- Holds a servo's flat lead where it leaves the case, and eases its bend.
- Datum: the lead's centre in the case's outer end face; heights upward, mm.
- Lead: three round cores of 1.4 side by side.
- Case wall: 1.65 thick, with an open notch from −1.3 to 2.3, 6.0 wide at the top and narrowing by 5 degrees a side. A flat metal edge, 0.8 wide from the outer face inward, closes it from above.
- Inside, a circuit board starts 1.85 from the outer face, with its underside at 2.1.
- The case's underside is at −3.2, and its lower edge at the far end is rounded to a radius of 1.2. The case, 40.5 long, must tilt through a 41 mm opening in a 3 mm tray with the lead fitted.
- Tugs on the lead in both directions, constant vibration, traces of grease.
- One per servo; 20,000 a year.

Traces of grease and a vibrating lead suggest NBR rubber, pressed in a mould parted along the lead, with a slide for the slot.

The middle part follows the notch but is 4.0 mm high for its 3.6 mm, so closing the case squeezes it by 0.4 mm under the metal edge. The slot is 4.0 x 1.2 mm, 0.2 mm under the lead each way, and that squeeze grips the cores.

Inside, a flange 7.6 mm wide and 0.8 mm thick stops the grommet from being pulled out. It ends 0.2 mm below the circuit board. Outside, the nose starts at the same width and stops it from being pushed in. The nose supports the lead for 3.0 mm beyond the case, which eases its bend. It is only 2.8 mm high and ends 1.4 mm above the lead's centre, to let the case tilt through its tray.

The model, in CadQuery:

```python
"""Grommet. Its origin lies on the lead, in the case's end face; nose outside, flange inside."""

import math

import cadquery as cq

LENGTH = 40.5
BOTTOM_TOP = 5.5
RIM = 0.8
LIP = 0.75
LIP_PLAY = 0.1
SKIRT = RIM + LIP_PLAY + LIP
WIRE_D = 1.4
LEAD_Z = 3.2
GROMMET_W, GROMMET_H, GROMMET_FLANGE_W, GROMMET_FLANGE_T, GROMMET_TAPER = 6.0, 3.6, 7.6, 0.8, 5
GROMMET_NOSE_L, GROMMET_NOSE_H = 3.0, 2.8  # low enough to tilt through a 41 x 21 opening in a 3 mm tray
GROMMET_SQUEEZE, LEAD_GRIP = 0.4, 0.2  # the case squeezes the grommet, and the grommet the lead

middle = BOTTOM_TOP - GROMMET_H / 2 - LEAD_Z
height = GROMMET_H + GROMMET_SQUEEZE
top_y = GROMMET_W / 2
bottom_y = top_y - height * math.tan(math.radians(GROMMET_TAPER))

body = (
    cq.Workplane("YZ")
    .polyline([
        (-bottom_y, middle - height / 2),
        (bottom_y, middle - height / 2),
        (top_y, middle + height / 2),
        (-top_y, middle + height / 2),
    ])
    .close()
    .extrude(SKIRT + 0.05)
)
flange = (
    cq.Workplane("YZ")
    .workplane(offset=SKIRT + 0.05)
    .center(0, middle - 0.2)
    .rect(GROMMET_FLANGE_W, GROMMET_H - 0.4)
    .extrude(GROMMET_FLANGE_T)
)
nose = (
    cq.Workplane("YZ")
    .workplane(offset=-GROMMET_NOSE_L)
    .rect(GROMMET_W - 0.2, GROMMET_NOSE_H - 0.2)
    .workplane(offset=GROMMET_NOSE_L)
    .rect(GROMMET_FLANGE_W, GROMMET_NOSE_H)
    .loft()
)
lead = (
    cq.Workplane("YZ")
    .slot2D(3 * WIRE_D - LEAD_GRIP, WIRE_D - LEAD_GRIP)
    .extrude(LENGTH, both=True)
)

result = body.union(flange).union(nose).cut(lead)
```
